- Cushions the end of extension in a prosthetic knee, between a steel cross pin and a steel shoe.
- Datum: the pin's axis. The pin is 10 mm across and lies 17.5 mm from the knee axis.
- The shoe's flat face is 7.5 mm ahead of that axis, 10.6 mm high and 40 mm long. The insert is bonded to it.
- Room: a pocket 11 mm high, between side plates 42 mm apart. Shoe and insert slide about 1 mm together when the stop is adjusted.
- Load: 86 N m at the knee, once a step, a million steps a year.
- It must hold its thickness: the latch gap of 0.3 mm depends on it.
- Damp and dusty. Fifty are needed yearly.

The short arm makes the force high: 86/0.0175 = 4.9 kN. A flat block would meet the pin on a line, so the face is a 10 mm hollow that wraps it. The hollow begins 2 mm ahead of the pin's axis, where it is 9.2 mm high. Over 40 mm of length that gives 13 MPa.

That is too much for a rubber buffer that must keep a 0.3 mm gap. PA6 bears about twice as much for good, and is still softer than steel on steel.

The block is 10.6 mm high, to slide in the 11 mm pocket. At 40 mm long it clears each plate by 1 mm. Between pin and shoe it is 2.5 mm thick at the middle, so there is little plastic to creep. The lips above and below the hollow taper to 0.7 mm at their edges. The back is flat for the bond.

It is milled from stock; a mould wouldn't pay at 50 a year.

CAD program (CadQuery, mm):

```python
"""Stop insert. About the stop pin's axis, which is y; its back looks to +z."""

import cadquery as cq

POST_GAP = 42
STOP_PIN_D = 10
SLOT_W = STOP_PIN_D + 1
INSERT_LIP, INSERT_T, INSERT_H, INSERT_L = 2, 2.5, SLOT_W - 0.4, POST_GAP - 2
SHOE_FACE = STOP_PIN_D / 2 + INSERT_T

pin = cq.Workplane("XZ").circle(STOP_PIN_D / 2).extrude(INSERT_L / 2, both=True)

result = (
    cq.Workplane("XY", origin=(0, 0, INSERT_LIP))
    .box(INSERT_H, INSERT_L, SHOE_FACE - INSERT_LIP, centered=(True, True, False))
    .cut(pin)
)
```
